This piece is tightened from the front of a guitar's head to clamp a tuner's case against the back, and it steadies the turning string post. Heights are from the head's back: the case has an M8 x 0.5 internal thread from 2 to 12 mm, a washer of 8.4 bore and 16 outside has its top at 16.6, and the 5.72 mm post carries up to 120 N sideways at 22, with the string's groove starting at 19.8. The post's other bearing is at -1. It is in view, meets sweaty hands, and 3,000 are used a year.

The post acts as a lever over the bush's top edge: 120 N x 23 / 19.6 = 141 N there. The bush therefore reaches up to 18.6 mm, close under the string but 1.2 mm clear of its groove.

It is turned from 10 mm hexagon brass bar, which leaves the spanner flats ready made, then nickel plated. The head is 2 mm thick, with its corners turned off.

The shank is 13.5 mm long and threaded over its lower 11 mm, so 8.9 mm of thread engages the case. It ends above the bottom of the case's thread, so the head clamps the washer before the shank can bottom. A 5.8 mm bore gives the post 0.08 mm of play. The fine thread matters here: under its root 0.79 mm of wall remains, where a pitch of 0.75 would leave 0.64.

CAD program (CadQuery, mm):

```python
"""Tuner bush. z = 0 is the underside of its hexagon, which lies on the washer 16.6 mm above the back of the guitar's head."""

from math import sqrt
import cadquery as cq

POST_D = 5.8
BUSH_THREAD = (8, 0.5)  # fine enough to leave 0.8 of wall round the post
BUSH_L = 13.5
BUSH_AF = 10
BUSH_HEAD = 2


def turned(*corners):
    """A round piece about z, from the corners (r, z) of its half section."""
    return cq.Workplane("XZ").polyline(corners).close().revolve(360, (0, 0, 0), (0, 1, 0))


r, bore, corner = BUSH_THREAD[0] / 2, POST_D / 2, BUSH_AF / sqrt(3)
hexagon = cq.Workplane("XY").polygon(6, 2 * corner).extrude(BUSH_L, both=True)
bush = turned(
    (bore, -BUSH_L), (r - 0.4, -BUSH_L), (r, 0.4 - BUSH_L), (r, 0), (corner + 0.1, 0), (corner + 0.1, BUSH_HEAD - 0.5),
    (BUSH_AF / 2 - 0.1, BUSH_HEAD), (bore, BUSH_HEAD),
).intersect(hexagon)

result = bush
```
